In an air-jet vacuum pump, a 1.2 mm nozzle blows across a chamber, and this part catches the jet and leads it to the silencer. Measure from the pump body's front face. The body has an M14 x 1 thread 18.5 mm deep, a 13 mm chamber behind it, and a counterbore for a 12 x 1.5 O-ring. The nozzle's tip lies 30 mm in. The cup's air comes up through a check valve in the chamber's floor, 22 mm in, whose lifted poppet reaches to 4.5 mm below the jet's axis. Outside, the silencer screws on with M20 x 1.5, threaded 26 mm deep; it is 29 mm across and 112 mm long, and hangs from this part alone. The body is 30 mm wide. The pump rides on a suction cup's sprung stem. The gripper is dusty and moves fast. 325 a year.

The jet must enter a narrow throat dead centre, so the throat is drilled in the same chucking as the M14 stud that centres the part. It is 2.6 mm wide, 4.7 times the nozzle's area, which leaves room for the air drawn from the cup. The 8 mm spout ends 27 mm in, 3 mm short of the nozzle, and tapers at its tip so that air flows in round it. It clears the check valve's lifted poppet by 0.5 mm, so it can't be thicker.

Behind the throat the air should slow down gradually. A long cone would need a special reamer, so the bore widens in drilled steps of 6, 8 and 11 mm. They are a rough stand-in for it: the first step, from 2.6 to 6 mm, widens the area 5.3 times at once, and about two thirds of the air's dynamic pressure is lost there. A 4 mm step must go in between: the 6 mm drill should stop 38 mm from the silencer's end instead of 45, and a 4 mm drill go on to 45. The throat keeps its length, and the two steps from 2.6 to 6 mm then lose about two fifths.

Hexagon bar of 27 mm gives the spanner flats; over its corners it is 31 mm, about as wide as the body. The stud for the silencer is 23 mm long, more than its diameter, because it alone carries that long tube. At the O-ring's neck 3 mm of wall is left. Aluminium 6061 keeps the weight on the stem low.

CAD program (CadQuery, mm):

```python
"""Diffuser. It seats on the block at z = 0, and the air leaves toward +z."""

import math
import cadquery as cq

M14 = (14, 1, 13)
M20 = (20, 1.5, 18.5)
DRILL_POINT = 140
LEAD_IN = 0.4
M14_GLAND = (12, 14.4, 2.5)
DIFFUSER_AF, DIFFUSER_HEX, DIFFUSER_RING_D, DIFFUSER_L = 27, 11, 25, 14
DIFFUSER_STUD, DIFFUSER_SPOUT_D, DIFFUSER_SPOUT, SILENCER_STUD, SILENCER_RELIEF = 16.5, 8, 27, 23, (17.5, 20, 3)
DIFFUSER_THROAT, DIFFUSER_STEPS = 2.6, [(11, 14), (8, 30), (6, 45)]  # the cone is drilled in steps


def half_section(points):
    """Radius and height round the half section of a turned piece."""
    return cq.Workplane("XZ").polyline(points).close()


def drill_tip(d, point=DRILL_POINT):
    return d / 2 / math.tan(math.radians(point / 2))


def drilling(d, depth):
    """A hole down from z = 0, with the drill's point."""
    return half_section([(0, 0), (d / 2, 0), (d / 2, -depth), (0, -depth - drill_tip(d))]).revolve(360, (0, 0, 0), (0, 1, 0))


def stud(thread, gland, length, z, way):
    """Outline of a threaded stud from its shoulder at z to its tip; way is 1 up or -1 down."""
    r, pitch, neck = thread[0] / 2, thread[1], gland[0] / 2
    return [(neck, z), (neck, z + way * gland[2]), (r, z + way * gland[2]), (r, z + way * (length - 0.8 * pitch)), (r - 0.8 * pitch, z + way * length)]


def hex_corner(across):
    """Radius over a hexagon's corners, and the height of the 30 degree chamfer that takes them off."""
    r = across / math.sqrt(3)
    return r, (r - across / 2 + LEAD_IN) * math.tan(math.radians(30))


DIFFUSER_R, DIFFUSER_BEVEL = hex_corner(DIFFUSER_AF)
DIFFUSER_INLET = [(DIFFUSER_R, DIFFUSER_BEVEL), (DIFFUSER_AF / 2 - LEAD_IN, 0), *stud(M14, M14_GLAND, DIFFUSER_STUD, 0, -1),
                  (DIFFUSER_SPOUT_D / 2, -DIFFUSER_STUD), (DIFFUSER_SPOUT_D / 2, 2 - DIFFUSER_SPOUT), (DIFFUSER_THROAT, -DIFFUSER_SPOUT)]
DIFFUSER_OUTLET = [(DIFFUSER_R, DIFFUSER_HEX - DIFFUSER_BEVEL), (DIFFUSER_AF / 2 - LEAD_IN, DIFFUSER_HEX), (DIFFUSER_RING_D / 2, DIFFUSER_HEX), (DIFFUSER_RING_D / 2, DIFFUSER_L),
                   *stud(M20, SILENCER_RELIEF, SILENCER_STUD, DIFFUSER_L, 1)]

end = DIFFUSER_L + SILENCER_STUD
hexagon = cq.Workplane("XY").polygon(6, 2 * DIFFUSER_R).extrude(end, both=True)
diffuser = (
    half_section([(DIFFUSER_THROAT / 2, -DIFFUSER_SPOUT), *reversed(DIFFUSER_INLET), (DIFFUSER_R + 1, DIFFUSER_HEX / 2), *DIFFUSER_OUTLET, (DIFFUSER_THROAT / 2, end)])
    .revolve(360, (0, 0, 0), (0, 1, 0))
    .intersect(hexagon)
)
for d, depth in DIFFUSER_STEPS:
    diffuser = diffuser.cut(drilling(d, depth).translate((0, 0, end)))

result = diffuser
```
